- Purpose: floor under the power board in an unmanned aircraft's body, between two bulkheads.
- Datum: the rear bulkhead's front face, and the middle plane.
- The front bulkhead stands 204 mm ahead. Each bulkhead is 4 mm thick and has two slots, 20.2 × 4.2 mm, 34 mm either side of the middle.
- The body's shell leaves a width of 140 mm at the rear and 160 mm at the front.
- The board is 100 × 160 mm, centred 102 mm ahead of the datum. Its M3 posts stand on a 90 × 150 mm pattern.
- Load: 0.4 kg of electronics at 4.6 g, or 18 N. Seating a large plug on the deck above pushes down with up to 100 N through the same posts.
- Dry, up to about 60 °C.
- Needed: 60 a year.

The plug's push governs, not flight. 100 N goes through four posts that stand 27 mm from the bulkheads, so the moment is 50 N × 27 mm = 1.35 N m. Laser-cut plywood 4 mm thick takes that at about 8 MPa across its narrowest section. It also insulates and bonds straight to the bulkheads.

Four tabs, 20 mm wide and 4 mm long, fill the slots and end flush with the bulkheads' far faces. They locate the tray without a jig.

It is 108 mm wide at the rear and 140 mm at the front, which follows the shell and leaves room for leads at both sides.

Four 3.4 mm holes take the post screws from below. Two 56 mm holes lighten the middle by about 13 g. The posts are outside them, and 24 mm of wood remains between the two.

The model, in CadQuery:

```python
"""Board tray.

y runs forward; the brief's datum, the rear bulkhead's front face, lies at y = 1484. x = 0 is the middle plane, and z = 0 the tray's underside.
"""

import cadquery as cq

PLY = 4  # ribs, bulkheads and trays
REAR_FRAME_Y = 1480
FRONT_FRAME_Y = 1688
TAB_X = 34
TAB_W = 20
BOARD_Y = 1586
BOARD_HOLES = (90, 150)

y0 = REAR_FRAME_Y + PLY
y1 = FRONT_FRAME_Y
rear = 108
front = 140
rear_tabs = (TAB_X, -TAB_X)
front_tabs = (TAB_X, -TAB_X)

tray = (
    cq.Workplane("XY")
    .polyline([(-rear / 2, y0), (rear / 2, y0), (front / 2, y1), (-front / 2, y1)])
    .close()
    .extrude(PLY)
    .pushPoints([(x, y0 - PLY / 2) for x in rear_tabs] + [(x, y1 + PLY / 2) for x in front_tabs])
    .rect(TAB_W, PLY)
    .extrude(PLY)
)

holes = (
    cq.Workplane("XY", origin=(0, BOARD_Y, 0))
    .rarray(*BOARD_HOLES, 2, 2)
    .circle(3.4 / 2)
    .extrude(PLY)
    .pushPoints([(0, y) for y in (-40, 40)])
    .circle(56 / 2)
    .extrude(PLY)
)

result = tray.cut(holes)
```
